- Forms the sealing end of a gas pipe, where a union nut pulls it up against a valve outlet.
- Pipe: mild steel, 15 mm outside, 11 mm bore, cut square. Datum: its end face.
- Nut: G1/2, 19.1 mm clear inside, with a 15.5 mm hole that slides on the pipe. Its inner shoulder pulls on this part, level with the datum.
- Gasket: hard nitrile, 11.5 × 18.5 × 2 mm, lying on the far face and squeezed to 1.7 mm.
- A push on the valve's knob tilts the joint with up to 2.6 N m.
- Natural gas, 0.41 L/s; leak-tested at 150 mbar.
- Yearly need: 20,000.

The joint needs a flat face for the gasket and a ledge for the nut, both square to the pipe. I turn the collar from S235 bar, which brazes well to the steel pipe, and face the sealing side in a second set-up.

The flange is 18.4 mm across, with 0.35 mm play all round inside the nut. The nut's shoulder bears on a ring 1.45 mm wide. The flange is 3 mm thick, and its face covers almost the whole gasket.

A spigot 10.9 mm across and 6 mm long enters the pipe. It centres the collar and leaves 0.05 mm a side for silver solder to creep into. A 0.4 mm chamfer helps it in.

The 9 mm bore passes the gas at 6.4 m/s, about 0.15 mbar of velocity head, and leaves the spigot a wall of 0.95 mm. The nut must be on the pipe before the collar is brazed.

The model, in CadQuery:

```python
"""Riser collar."""

import cadquery as cq

RISER_D = 15
RISER_WALL = 2
COLLAR_D, COLLAR_T, COLLAR_L, GAS_BORE = 18.4, 3, 6, 9
SPIGOT_R = RISER_D / 2 - RISER_WALL - 0.05
COLLAR = [(SPIGOT_R - 0.4, -COLLAR_L), (SPIGOT_R, 0.4 - COLLAR_L), (SPIGOT_R, 0), (COLLAR_D / 2, 0), (COLLAR_D / 2, COLLAR_T)]
profile = [(GAS_BORE / 2, -COLLAR_L), *COLLAR, (GAS_BORE / 2, COLLAR_T)]

result = cq.Workplane("XZ").polyline(profile).close().revolve(360, (0, 0, 0), (0, 1, 0))
```
